- This gear turns a laser scanner endlessly, at up to 60 rpm, and has to run quietly without oil.
- Datum: turret axis; z = 0 is the underside of a 1 mm steel encoder ring, against which the gear is clamped. Mm.
- It centres on a shaft of 23 diameter. Four M3 threads on a 35 circle lie above the ring, at 0°, 90°, 180° and 270°.
- A 3 mm dowel comes down on the same circle at 22.5°.
- Mating pinion: brass, 18 teeth, module 1, 20°, axis 36 away, teeth from z = −0.5 to −6.5.
- The motor can put 0.18 N m into the pinion at stall.
- A fixed part of 45 diameter lies below z = −6, under the screws.
- Dust may get in. Five a year.

The distance of 36 mm and an 18-tooth pinion call for 54 teeth of module 1, a 3:1 reduction. Acetal runs dry and quietly against brass. The blank is turned from rod and drilled, then hobbed on its bore, so the teeth run true to the shaft. They are cut 0.15 mm thin for backlash.

At stall the teeth carry 0.18 × 3/0.027 = 20 N. The wheel is 5 mm thick and meets the pinion over 4.5 mm, so a tooth root sees about 20/(4.5 × 0.41) = 11 MPa, which acetal bears easily.

That thickness leaves 1 mm over the fixed part below. Ordinary screw heads would strike it, so the four screws are countersunk into the underside. The bore is 23.1 mm, a close slip on the shaft. A 3.1 mm hole takes the dowel, which gives the wheel one definite angle.

The model, in CadQuery:

```python
"""Turret wheel. Here z = 0 is its underside; the encoder ring lies on its top at z = 5, which is the brief's z = 0."""

import math
import cadquery as cq

CLEAR = {1.6: 1.8, 2: 2.2, 2.5: 2.7, 3: 3.4}  # clearance holes
SINK_D = 6.8
MODULE = 1
WHEEL_TEETH = 54
BACKLASH = 0.15
WHEEL_B = 5
SHAFT_PILOT = 23
FLANGE_CIRCLE = 35
DOWEL_D = 3
DOWEL_ANGLE = 22.5


def ring(diameter, angles):
    return [(diameter / 2 * math.cos(math.radians(a)), diameter / 2 * math.sin(math.radians(a))) for a in angles]


QUARTERS = (0, 90, 180, 270)
EDGE = 0.5
DOWEL_AT = ring(FLANGE_CIRCLE, [DOWEL_ANGLE])[0]


def gear_outline(teeth):
    """Involute teeth of 20 degrees; one tooth points along +x."""
    pitch = MODULE * teeth / 2
    base, tip, root = pitch * math.cos(math.radians(20)), pitch + MODULE, pitch - 1.25 * MODULE
    involute = lambda r: math.tan(math.acos(base / r)) - math.acos(base / r)
    half = lambda r: (math.pi * MODULE / 2 - BACKLASH) / (2 * pitch) + involute(pitch) - involute(r)
    point = lambda r, angle: (r * math.cos(angle), r * math.sin(angle))
    step = 2 * math.pi / teeth
    gear = cq.Workplane("XY").moveTo(*point(root, -half(root)))
    for middle in (k * step for k in range(teeth)):
        gear = (
            gear.threePointArc(point(pitch, middle - half(pitch)), point(tip, middle - half(tip)))
            .threePointArc(point(tip, middle), point(tip, middle + half(tip)))
            .threePointArc(point(pitch, middle + half(pitch)), point(root, middle + half(root)))
            .threePointArc(point(root, middle + step / 2), point(root, middle + step - half(root)))
        )
    return gear.close()


WHEEL_BORE = SHAFT_PILOT + 0.1

wheel = (
    gear_outline(WHEEL_TEETH)
    .extrude(WHEEL_B)
    .faces("<Z")
    .workplane(origin=(0, 0, 0))
    .hole(WHEEL_BORE)
    .faces("<Z")
    .workplane(origin=(0, 0, 0))
    .pushPoints(ring(FLANGE_CIRCLE, QUARTERS))
    .cskHole(CLEAR[3], SINK_D, 90)
)
wheel = wheel.edges(cq.selectors.NearestToPointSelector((0, 0, WHEEL_B))).chamfer(EDGE)
wheel = (
    wheel.faces(">Z")
    .workplane(origin=(0, 0, 0))
    .pushPoints([DOWEL_AT])
    .hole(DOWEL_D + 0.1)
)

result = wheel
```
